- Removable lid of a clean bench. It closes the blower's suction room and lets air in through a filter tray.
- Datum: centre of the upper face, level with the outer walls' top edges.
- Inner wall faces: x = ±718.8, y = ±293.8 mm. In two opposite corners the end wall is doubled by a 1.2 mm lap, 20 mm long.
- Two flanges carry the lid, from y = ±232.8 to ±256.8 mm over x ±670 mm. They have M4 nuts at x = ±210 and ±630, y = ±242.8 mm; the welded box they belong to scatters slightly.
- Stiffeners along the long walls start at z = -14 mm.
- The tray, 700 x 400 mm inside, hangs centrally below. With its filter it weighs 2.1 kg.
- An M4 earth stud points down at (-400, 0) mm.
- Suction: 25 Pa.
- Indoors, 10 to 35 °C, wiped with 70% ethanol.
- Quantity: 400 a year.

The loads are small: 2.1 kg of tray and filter, and 25 x 1.43 x 0.58 = 21 N of suction. One sheet of 1.21 mm DC01 is enough, laser-cut, folded and powder coated.

It drops in flush between the outer walls with 1.5 mm of play on each side. The sheet reaches 35 mm beyond the flanges along the sides and 47 mm at the ends, so all four edges are folded down 13 mm to stiffen them. The stiffeners below start at 14 mm, which leaves the folds along the sides 1 mm of play. Folds of 14 mm would have none: one that is a few tenths too deep, or a flange that sits as much too low, would hold the lid off its flanges.

The folds stop 22.7 mm before the corners. There the wall's lap would leave a fold only 0.3 mm of play, and it could rub.

The central opening of 700 x 400 mm matches the inside of the tray, so the filter lifts straight out. The eight screw holes are 5.5 mm for M4 screws, which takes up the scatter of the welded flanges. A 4 mm hole takes the earth stud.

The model, in FreeCAD:

```python
"""Roof. Drawn upside down."""

import FreeCAD as App
import Part
from FreeCAD import Vector
import math

W = 1440
D = 590
T = 1.21  # stock sheet: 18 gauge
BEND_R = 1.5  # inside radius
CLEAR = {5: 5.5}  # clearance holes
IN_X = W / 2 - T
IN_Y = D / 2 - T
LAP = 20
ROOF_LIP = 13  # ends 1 short of the stiffeners
JAMB = 37
BOX_Y = IN_Y - JAMB  # outer faces of the air box
ROOF_SCREWS = [(x, sy * (BOX_Y - 14)) for sy in (-1, 1) for x in (-630, -210, 210, 630)]
INTAKE_L = 700
INTAKE_W = 400
ROOF_STUD = (-400, 0)


def folded(edge, height, length):
    """Bend and wall with the outer face at x = edge, as long to either side of the XZ plane."""
    bend = BEND_R + T
    y = -length / 2
    cx = edge - bend
    c45 = math.sqrt(0.5)

    def arc(r, start, end):
        middle = Vector(cx + r * c45, y, bend - r * c45)
        return Part.Arc(start, middle, end).toShape()

    outer_start, outer_end = Vector(cx, y, 0), Vector(edge, y, bend)
    inner_start, inner_end = Vector(edge - T, y, bend), Vector(cx, y, T)
    outer_top, inner_top = Vector(edge, y, height), Vector(edge - T, y, height)
    profile = Part.Wire([
        arc(bend, outer_start, outer_end),
        Part.makeLine(outer_end, outer_top),
        Part.makeLine(outer_top, inner_top),
        Part.makeLine(inner_top, inner_start),
        arc(BEND_R, inner_start, inner_end),
        Part.makeLine(inner_end, outer_start),
    ])
    return Part.Face(profile).extrude(Vector(0, length, 0))


def pan(length, width, height, short):
    """A plate on z = 0 with its edges bent up. The bends end `short` before the corners."""
    bend = BEND_R + T
    flat_x, flat_y = length - 2 * bend, width - 2 * bend
    plate = Part.makeBox(flat_x, flat_y, T, Vector(-flat_x / 2, -flat_y / 2, 0))
    walls = []
    for angle, size, span in (0, length, flat_y), (90, width, flat_x):
        wall = folded(size / 2, height, span - 2 * short)
        for turn in (angle, angle + 180):
            walls.append(wall.rotated(Vector(0, 0, 0), Vector(0, 0, 1), turn))
    return plate.multiFuse(walls).removeSplitter()


def bores(points, d):
    """Round holes to subtract, as deep to either side of the XY plane."""
    return [Part.makeCylinder(d / 2, 4 * T, Vector(x, y, -2 * T)) for x, y in points]


roof = pan(2 * IN_X - 3, 2 * IN_Y - 3, ROOF_LIP, short=LAP)

intake = Part.makeBox(INTAKE_L, INTAKE_W, 3 * T, Vector(-INTAKE_L / 2, -INTAKE_W / 2, -T))
corners = [e for e in intake.Edges if e.BoundBox.ZLength > 2 * T]
intake = intake.makeFillet(1, corners)

roof = roof.cut([intake] + bores(ROOF_SCREWS, CLEAR[5]) + bores([ROOF_STUD], 4))

result = roof
Part.show(result)
```
